Each arm of a floating drone plugs into an aluminium sleeve that opens into the dry hull, while the arm itself lets water in. A barrier is needed inside the sleeve, round the sealed electrical socket for the arm, so that the hull stays shut with the arm on or off. From the hull end the sleeve's bore is 37.6 mm for 120 mm, then steps down to 34. The socket is a 22 mm cylinder, 18 mm long, whose outer end lies 4 mm beyond that step. Sea water stands against the outer side with up to half a metre of head, and the plug goes in and out with perhaps 50 N. Six arms on 20 aircraft make 120 a year.

A plain ring fills the gap: 37.3 mm outside, 22.3 inside and 6 mm long. It is bonded to both sleeve and socket, with 0.15 mm a side for the adhesive.

It goes in from the hull end and stops against the step in the bore. That sets the ring's depth, and the step takes the pull when the plug is drawn out. Pushing the plug in loads both bonds, and the smaller one, round the socket, sees the most: 50 N over π × 22 × 6 = 415 mm² is only 0.12 MPa. Half a metre of water adds about 5 N.

Printed PA12 needs no tool and can't corrode the aluminium round it. Since printed nylon may be porous and this ring is a wall of the hull, it is sealed with paint.

The model, in CadQuery:

```python
"""Arm bung. Bonded in the sleeve round the arm's sealed socket, it shuts the hull whether the arm is on or off.."""

import cadquery as cq

PRINT_PLAY = 0.3  # on the diameter, between the sintered ring and both sleeve and socket
SLEEVE_HOLLOW = 37.6
BUNG_T = 6
COUPLER_D = 22
d = SLEEVE_HOLLOW - PRINT_PLAY
inside = COUPLER_D + PRINT_PLAY
length = BUNG_T

result = cq.Workplane("XY").circle(d / 2).circle(inside / 2).extrude(length)
```
